Five of these blocks slide about in each puzzle tray, so 50,000 are needed a year. Players push them with one fingertip, 16 to 18 mm wide, lengthwise and sideways. Heights are from the tray's floor.

- Each covers 1 x 2 cells of 25 mm. The field is 101.6 mm wide for four cells and 126.6 mm long for five, and up to four of these blocks lie side by side.
- They must still slide in humid summers.
- One side of the field has a gate 53 mm wide and 8.5 mm high. This block must not get through it.
- A lid closes the tray 14.5 mm above the floor and must not touch the block.
- The other blocks have upright corners rounded to 1.5 mm. A row out of line by all the play must not stop this one; friction is about 0.4.
- Toy rules apply: no sharp edges.

Thickness is what keeps this block in, as it is narrow enough for the gate. At 11 mm it overlaps the wall above the gate by 2.5 mm and stays 3.5 mm below the lid.

I make it of acacia, 25 x 50 mm, with the grain lengthwise, so the length hardly changes. The width swells by about 1%. Four blocks side by side grow 1 mm, and the field has 1.6 mm to spare.

The finger gets a round hollow in the middle of the top, 19 mm across and 4 mm deep. That leaves 3 mm of wood on each side and a slope of about 45 degrees at the rim to push on. Nothing stands up towards the lid.

The upright corners have a radius of 1.5 mm. Two of them that meet 1.6 mm out of line touch at 28 degrees, more than the friction angle of 22, so they slip past. The other edges are rounded to 0.5 mm.

At 50,000 a year the block should be quick to make: crosscut from a planed strip, hollow and outline routed in one set-up, then tumbled in bulk.

CAD program (OpenSCAD, mm):

```openscad
// Long block.

$fn = 96;

CELL = 25;
BLOCK_T = 11;
BLOCK_EASE = 0.5;
CORNER_R = 1.5; // two upright corners steer each other past a row that is out of line by the whole play
DIMPLE_D = 19;
DIMPLE_H = 4; // deep enough for a fingertip to pull on

function hollow_radius(width, depth) = (width^2 / 4 + depth^2) / (2 * depth);

width = CELL;
length = 2 * CELL;
thickness = BLOCK_T;
dimple = DIMPLE_D;

radius = hollow_radius(dimple, DIMPLE_H);

// upright corner post with eased ends
module corner() {
    rotate_extrude()
        hull() {
            square([CORNER_R - BLOCK_EASE, thickness]);
            for (z = [BLOCK_EASE, thickness - BLOCK_EASE])
                translate([CORNER_R - BLOCK_EASE, z])
                    circle(r = BLOCK_EASE);
        }
}

module block() {
    hull()
        for (x = [-1, 1], y = [-1, 1])
            translate([x * (width / 2 - CORNER_R), y * (length / 2 - CORNER_R), 0])
                corner();
}

// finger dimple
module hollow() {
    translate([0, 0, thickness - DIMPLE_H + radius])
        sphere(r = radius, $fn = 192);
}

difference() {
    block();
    hollow();
}
```
